A model lorry runs on six bought rubber tyres, and each needs a rim. Four are driven and two run free, but one pattern should serve all, so make six a year.

Start measuring at the hub's inner end. The tyre covers 0 to 20 mm. Its bore is 29.4 mm, with a recess at the outer end 32.4 mm across and 1 mm deep. The axle is a cross, 4.8 mm over arms 1.8 mm wide, and ends at 20 mm. The hub is stopped at 0 by a spacer or knuckle, and just past 18 mm by a clip 7 mm across. One wheel may have to take the whole drive torque, 0.45 N m, or the whole weight, 23 N. It is used in pool water and on tiled floors.

The tyre sits by its own stretch: a 30 mm rim opens the 29.4 mm bore by 2 %. A lip 32 mm across at the outer edge drops into the tyre's recess and stops it from creeping off that way. The inner edge has a small chamfer, because the tyre is pushed on from there.

The hub is 18 mm long, which fills the space between stop and clip and leaves the clip inside the tyre's width. Only the outer 14 mm carry the cross; the rest is bored round to 5.0 mm, which shortens the broach's cut. Four arms, each 1.5 mm high and 14 mm long, take 0.45 N m at a mean radius of 1.65 mm, about 3 MPa. Sintered nylon carries that easily.

A 2 mm web near mid-width joins the 9 mm hub to the 1.5 mm rim wall. It has six 4.9 mm holes.

CAD program (build123d, mm):

```python
"""Wheel rim."""

import math
from build123d import *

X, Y, Z = Vector(1, 0, 0), Vector(0, 1, 0), Vector(0, 0, 1)
CUT = Mode.SUBTRACT
PITCH = 8
HOLE = 4.9
AXLE_D, AXLE_ARM = 4.8, 1.8
GRIP = 0.08  # a sintered hub is drawn this much under its shaft, and then broached to size
LONGEST_CROSS = 14
LEAD_IN = 0.4
SPOT_ANGLE = 120
PLAY = 0.2
TYRE_WIDTH = 20
RIM_D = 30
HUB_LENGTH = 18


def at(point, x=X, z=Z):
    """A place: its origin, and where the piece's x and z point."""
    return Location(Plane(origin=point, x_dir=x, z_dir=z))


def facing(point, way):
    """A place whose z points that way."""
    return at(point, Y if abs(way.X) > 0.9 else X - way * way.X, way)


def drum(d, start, way, length, mode=Mode.ADD):
    """A boss or hole from a point along a direction."""
    with Locations(facing(start, way)):
        Cylinder(d / 2, length, align=(Align.CENTER, Align.CENTER, Align.MIN), mode=mode)


def turned(*points, mode=Mode.ADD):
    """A body of revolution about z, from its (radius, z) outline."""
    with BuildSketch(Plane.XZ) as outline:
        Polygon(*points, align=None)
    revolve(outline.sketch, axis=Axis.Z, mode=mode)


def spot(d, start, way):
    """The conical lead-in to a hub."""
    with Locations(facing(start, way)):
        Cone(d / 2, 0, d / 2 / math.tan(math.radians(SPOT_ANGLE / 2)), align=(Align.CENTER, Align.CENTER, Align.MIN), mode=CUT)


def cross(less=0.0):
    """The section of a kit cross axle."""
    with BuildSketch() as section:
        Rectangle(2 * AXLE_D, AXLE_ARM - less)
        Rectangle(AXLE_ARM - less, 2 * AXLE_D)
        Circle((AXLE_D - less) / 2, mode=Mode.INTERSECT)
    return section.sketch


def cross_hole(start, way, length, grip=GRIP, turn=0):
    """A hole that grips a cross axle, with a lead-in at each mouth."""
    start, gripped = Vector(start), min(length, LONGEST_CROSS)
    extrude(facing(start, way) * Rot(0, 0, turn) * cross(grip), amount=gripped, dir=way, mode=CUT)
    if length > gripped:
        drum(AXLE_D + PLAY, start + way * gripped, way, length - gripped, CUT)
    spot(AXLE_D + PLAY, start, way)
    spot(AXLE_D + PLAY, start + way * gripped, -way)


def polar(radius, angle):
    return radius * math.cos(angle), radius * math.sin(angle)


r, inside, hub, web = RIM_D / 2, RIM_D / 2 - 1.5, 4.5, (10, 12)
with BuildPart() as part:
    turned((0, 0), (hub, 0), (hub, web[0]), (inside, web[0]), (inside, 0), (r - LEAD_IN, 0), (r, LEAD_IN), (r, TYRE_WIDTH - 1), (r + 1, TYRE_WIDTH - 1), (r + 1, TYRE_WIDTH), (inside, TYRE_WIDTH), (inside, web[1]), (hub, web[1]), (hub, HUB_LENGTH), (0, HUB_LENGTH))
    for k in range(6):
        drum(HOLE, (*polar(PITCH + 0.5, k * math.pi / 3), web[0]), Z, web[1] - web[0], CUT)
    cross_hole((0, 0, HUB_LENGTH), -Z, HUB_LENGTH)

result = part.part
```
